- Fixed upright pivot on which a robot arm turns. One per robot, two robots a year.
- Datum: the axis, and the top of a 12 mm plastic carriage plate at z = 0.
- Below the plate lie two steel guide blocks, tops at z = -12, with M3 threads 3 mm deep at (±8, ±14.5). The plate may be opened up to 50 mm round the axis; it must not carry the arm.
- Two 6802 bearings (15 x 24 x 5, inner ring 17.9 outside) start at z = 4 and z = 38. A spacer lies between their inner rings.
- The turning part comes down to z = 4.
- One M6 x 16 screw with a washer clamps the stack from above.
- Overturning moment up to 3.5 N m, from any side.
- The arm must lift off by hand when the belt is changed.

The arm's moment has to reach the steel blocks without passing through plastic. So the spindle has a 40 mm foot that goes through the plate and takes four M3 screws from above. It is 9.5 mm thick, so 12 mm screws enter the blocks by 2.5 of their 3 mm.

It is turned from aluminium, with both bearing seats cut in one chucking so that they line up. At 15 mm across the bending stress is 32 x 3.5 N m / (π x 15³) = 11 MPa, so steel would only add weight.

The seats are 14.99 mm, a slip fit that lets the arm lift off. The lower inner ring rests on a 17.5 mm shoulder, smaller than the ring's 17.9, so nothing rubs on the shield. The spindle ends 0.5 mm below the upper bearing's top face, so the M6 screw clamps the rings and not the spindle. A 22 mm neck joins the foot and stops 1 mm under the turning part.

The part in build123d (millimetres):

```python
"""Waist spindle. Its foot passes through the carriage and is screwed from above to both steel guide blocks, so no plastic carries the arm."""

from build123d import *

CLEAR = {3: 3.4, 4: 4.5, 5: 5.5, 6: 6.6}
BEARINGS = {"623": (3, 5.2, 10, 4), "624": (4, 6.9, 13, 5), "686": (6, 8.2, 13, 5), "688": (8, 10.6, 16, 5), "6802": (15, 17.9, 24, 5)}  # bore, inner ring, outside, width
BEAM_Y = 22
BLOCK_HOLES = (16, 15)
CARRIAGE_T = 12
BLOCK_COUNTERBORE = 2.5
SPINDLE_FOOT, SPINDLE_NECK, SPINDLE_SHOULDER, SPINDLE_SEATS, SPINDLE_THREAD = 40, (22, 3), 17.5, (4, 38), 17
SPINDLE_D = 14.99
ADD, CUT = Mode.ADD, Mode.SUBTRACT
UP = (0, 0, 1)
RIGHT = (1, 0, 0)
FRONT = (0, -1, 0)


def grid(size, centre=(0, 0)):
    return [(centre[0] + i * size[0] / 2, centre[1] + j * size[1] / 2) for i in (-1, 1) for j in (-1, 1)]


def level(z, on=Plane.XY):
    return on.offset(z)


def boss(d, z0, z1, at=((0, 0),), on=Plane.XY, mode=ADD):
    with Locations(level((z0 + z1) / 2, on)), Locations(*at):
        Cylinder(d / 2, abs(z1 - z0), mode=mode)


def bore(d, z0, z1, at=((0, 0),), on=Plane.XY):
    boss(d, z0, z1, at, on, CUT)


def turned(profile, at=((0, 0),), mode=ADD):
    """Revolves (radius, z) points about upright axes."""
    for x, y in at:
        with BuildSketch(Plane((x, y, 0), x_dir=RIGHT, z_dir=FRONT), mode=Mode.PRIVATE) as section:
            Polygon(*profile, align=None)
        revolve(section.sketch, Axis((x, y, 0), UP), mode=mode)


BLOCK_SCREWS = [hole for side in (-1, 1) for hole in grid(BLOCK_HOLES, (0, side * BEAM_Y))]
SPINDLE_SCREWS = [(x, y) for x, y in BLOCK_SCREWS if abs(y) < BEAM_Y]
SPINDLE_TOP = SPINDLE_SEATS[1] + BEARINGS["6802"][3] - 0.5
SPINDLE_OUTLINE = [(SPINDLE_FOOT / 2 - 0.5, -CARRIAGE_T), (SPINDLE_FOOT / 2, 0.5 - CARRIAGE_T), (SPINDLE_FOOT / 2, -BLOCK_COUNTERBORE), (SPINDLE_NECK[0] / 2, -BLOCK_COUNTERBORE),
                   (SPINDLE_NECK[0] / 2, SPINDLE_NECK[1]), (SPINDLE_SHOULDER / 2, SPINDLE_NECK[1]), (SPINDLE_SHOULDER / 2, SPINDLE_SEATS[0]),
                   (SPINDLE_D / 2, SPINDLE_SEATS[0]), (SPINDLE_D / 2, SPINDLE_TOP - 0.5), (SPINDLE_D / 2 - 0.5, SPINDLE_TOP)]

end = SPINDLE_TOP - SPINDLE_THREAD
with BuildPart() as spindle:
    turned(SPINDLE_OUTLINE + [(3, SPINDLE_TOP), (3, end), (2.5, end), (2.5, end - 3), (0, end - 4.5), (0, -CARRIAGE_T)])
    bore(CLEAR[3], -CARRIAGE_T, -BLOCK_COUNTERBORE, SPINDLE_SCREWS)

result = spindle.part
```
